- Fixed core of a focusing eyepiece; 400 a year.
- Datum: arm's flange; plus is toward the eye.
- Arm (stainless 316): spigot Ø10.96 × 3; permanent, tight joint.
- Lens tube Ø8, to 8.0: three M2 × 3 screws at 6.2, 120° apart.
- Lens carrier Ø8.96; its Ø2.3 pin stands at 12.4 ±1.5, reaches radius 7.6 and must not turn.
- Cam sleeve: bores Ø16 (2.3 to 8) and Ø13 (18.8 to 22.1), shoulder at 8, pushed forward with 3.6 N. O-rings 14 × 1 and 11 × 1 seal and brake it.
- Focus ring: lip Ø13.2 from 24.5 to 29.0. It stops on a 2 × 2 × 6 key, centred at 25.3 with its top at radius 7.3, with 1 N·m.
- Window holder: plug Ø8.96 with O-ring at 31.2 to 32.7, flange Ø11.3 landing at 33.8.
- Collar: M12 × 0.5, from 29.2. It brings in the eyepiece's load: 50 N, any direction, at 40.9.
- Steam at 134 °C.

Sealing and smooth turning both depend on the two journals running true, so they and their grooves are turned in one chucking. Stainless 316 suits the weld and the steam. The 50 N gives only 50 × 21.6 / 84.7 = 13 MPa at the rear groove.

The journals are Ø15.94 and Ø12.94, 0.06 mm under the sleeve's bores, and the step between them at 8 mm takes the sleeve's thrust. Grooves Ø14.3 and Ø11.3 leave 0.85 mm for the 1 mm cords: 15% squeeze.

Between the seals lie the three M2 holes and a 2.34 mm slot that guides the pin, with 0.3 mm spare at each end of travel.

The keyway lies outside them. Its floor at radius 5.3 leaves 0.8 mm over the Ø9 bore, so the chamber stays closed. The bore's mouth widens to Ø9.6 to lead in the window holder's O-ring. The front edge has a 0.5 mm chamfer that the weld fills.

CAD program (CadQuery, mm):

```python
"""Housing."""

from math import cos, radians, sin
import cadquery as cq

PLAY, GAP, BREAK = 0.04, 0.1, 0.2           # running fit, clearance, edge break
RELIEF_W, RELIEF_DEEP = 1.1, 0.35           # behind outside threads
GLAND_W = 1.5
EASED = 0.85
RAMP_L, RAMP = 0.8, 0.3                     # 20 degree lead-in of every bore that an O-ring enters
SPIGOT_D = 11
SPIGOT_L = 3
COLLAR_M = 12
CUP_D = 31.75
TRAVEL = 3
HOUSING_BORE, HOUSING_L, THRUST_AT, JOURNAL_END = 9, 33.8, 8, 29
FRONT_BORE, REAR_BORE, JOURNAL_PLAY = 16, 13, 0.06      # the cam sleeve turns and seals on these
FRONT_SEAL_AT, REAR_SEAL_AT = 3, 19.3
KEY_W, KEY_L, KEY_AT, KEY_FLOOR = 2, 6, 25.3, 5.3       # DIN 6885 A key that stops the ring itself
ALIGNERS = 3
ALIGN_M = 2
ALIGN_AT = 6.2
PIN_AT = 12.4
PIN_D = 2.3
SLOT_SPARE = 0.6
WELD_CHAMFER = 0.5                                      # filled flush
FRONT_JOURNAL = FRONT_BORE - JOURNAL_PLAY
REAR_JOURNAL = REAR_BORE - JOURNAL_PLAY
SLOT_W = PIN_D + PLAY
ALIGN_ANGLES = [-90 + k * 360 / ALIGNERS for k in range(ALIGNERS)]


def broken(d, z0, z1, first=BREAK, last=BREAK):
    """Rows of a round from z0 to z1 with chamfered ends; negative chamfers open a bore's mouths."""
    rows = [(d - 2 * first, z0), (d, z0 + abs(first)), (d, z1 - abs(last)), (d - 2 * last, z1)]
    return list(dict.fromkeys(rows))


def plain(d, z0, z1):
    return [(d, z0), (d, z1)]


HOUSING_OUT = [*broken(FRONT_JOURNAL, 0, THRUST_AT, WELD_CHAMFER), *broken(REAR_JOURNAL, THRUST_AT, JOURNAL_END, 0),
               *broken(COLLAR_M, JOURNAL_END, HOUSING_L, 0, RELIEF_DEEP)]
SPIGOT_SEAT = broken(SPIGOT_D, 0, SPIGOT_L + GAP, -BREAK, 0)
HOUSING_IN = [*SPIGOT_SEAT, *plain(HOUSING_BORE, SPIGOT_L + GAP, HOUSING_L - RAMP_L), (HOUSING_BORE + 2 * RAMP, HOUSING_L)]
GLANDS = [(FRONT_BORE - 2 * EASED, FRONT_SEAL_AT, GLAND_W), (REAR_BORE - 2 * EASED, REAR_SEAL_AT, GLAND_W)]
HOUSING_RELIEF = (COLLAR_M - 2 * RELIEF_DEEP, JOURNAL_END, RELIEF_W)


def turned(outside, inside, grooves=()):
    """A turned piece with grooves cut into its outside."""
    rows = [*outside, *inside[::-1]]
    body = cq.Workplane("XZ").polyline([(d / 2, z) for d, z in rows]).close().revolve(360, (0, 0), (0, 1))
    for d, z, width in grooves:
        body = body.cut(cq.Workplane("XY", origin=(0, 0, z)).circle(CUP_D / 2).circle(d / 2).extrude(width))
    return body


def radial(angle, z, r=0):
    """A workplane that faces outward at this angle round the axis; its x runs along the axis."""
    way = cq.Vector(cos(radians(angle)), sin(radians(angle)), 0)
    return cq.Workplane(cq.Plane(origin=way * r + cq.Vector(0, 0, z), xDir=(0, 0, 1), normal=way))


housing = turned(HOUSING_OUT, HOUSING_IN, [*GLANDS, HOUSING_RELIEF])

# keeps the follower from turning
housing = housing.cut(radial(-90, PIN_AT).slot2D(TRAVEL + SLOT_SPARE + SLOT_W, SLOT_W).extrude(REAR_BORE))

for angle in ALIGN_ANGLES:
    housing = housing.cut(radial(angle, ALIGN_AT).circle(ALIGN_M / 2).extrude(FRONT_BORE))

housing = housing.cut(radial(90, KEY_AT, KEY_FLOOR).slot2D(KEY_L + GAP, KEY_W).extrude(KEY_W))

result = housing
```
